Two drone arms meet root to root on the body's floor, and this piece holds them down from above. The same piece serves front and rear, turned by half a turn. Positions are in mm from the aircraft's centre, for the front one.

- M3 bolts come up through floor and arms at (±10, 35.5) and go on into posts that stand on this piece.
- M3 bolts at (±20.5, 26) end here. Nobody can reach a loose nut there once the boards are in.
- A circuit board lies at the same height. Its edge is at y = 19 out to x = ±20.5. At the rear position a tongue, 8.2 to each side of centre, reaches 25.5.
- Each arm carries 24 N of lift at its motor and pulls its two bolts with about 280 N together.

Yearly need: 10,000.

The bolts that end here need a thread that can't turn or fall out. Knurled press nuts in 4.2 mm holes give that. They go in from above, so the bolts pull them tighter into the plate. The other two holes are plain, 3.2 mm, because their bolts thread into the posts.

The plate is 2 mm 6061-T6, routed. It is 54 mm wide and spans both roots, so one piece ties the pair.

The board shapes the inner edge. In the middle it stays at 26.3 mm, which leaves 0.8 mm to the tongue. At each side it dips to about 21 mm to put metal round the press nuts, and still clears the board's straight edge by 2 mm. Because both positions use one part, the front one has the same hollow, though it has no tongue to clear.

The part in CadQuery (millimetres):

```python
"""Clamp plate."""

import cadquery as cq

ROTORS = [("front left", -1, 1, -15), ("front right", 1, 1, -55), ("rear right", 1, -1, 42), ("rear left", -1, -1, 12)]  # name, side, end, blade angle
CORNERS = [(side, end) for _, side, end, _ in ROTORS]
CLAMP_T = 2
M3_CLEAR = 3.2
MID_POST = (10, 35.5)
ARM_BOLT = (20.5, 26)
SHORT_POSTS = [(side * MID_POST[0], end * MID_POST[1]) for side, end in CORNERS]
ARM_BOLTS = [(side * ARM_BOLT[0], end * ARM_BOLT[1]) for side, end in CORNERS]
NUT_HOLE = 4.2
CLAMP_EDGE = [(12.8, 26.3), (16, 22.5), (20.5, 20.7), (24.8, 23.4), (27, 30.5), (19.5, 41)]
CORNER_R = 3
SIDE_CORNER_R = 2  # the outermost corner on each side


def both_sides(half):
    return [*half, *[(-x, y) for x, y in reversed(half) if x]]


plate = (
    cq.Workplane("XY")
    .polyline(both_sides(CLAMP_EDGE))
    .close()
    .extrude(CLAMP_T)
    .edges("|Z and (not (<X or >X))")
    .fillet(CORNER_R)
    .edges("|Z and (<X or >X)")
    .fillet(SIDE_CORNER_R)
)
plate = (
    plate.faces(">Z")
    .workplane(origin=(0, 0, CLAMP_T))
    .pushPoints(SHORT_POSTS[:2])
    .hole(M3_CLEAR)
    .pushPoints(ARM_BOLTS[:2])
    .hole(NUT_HOLE)
)

result = plate
```
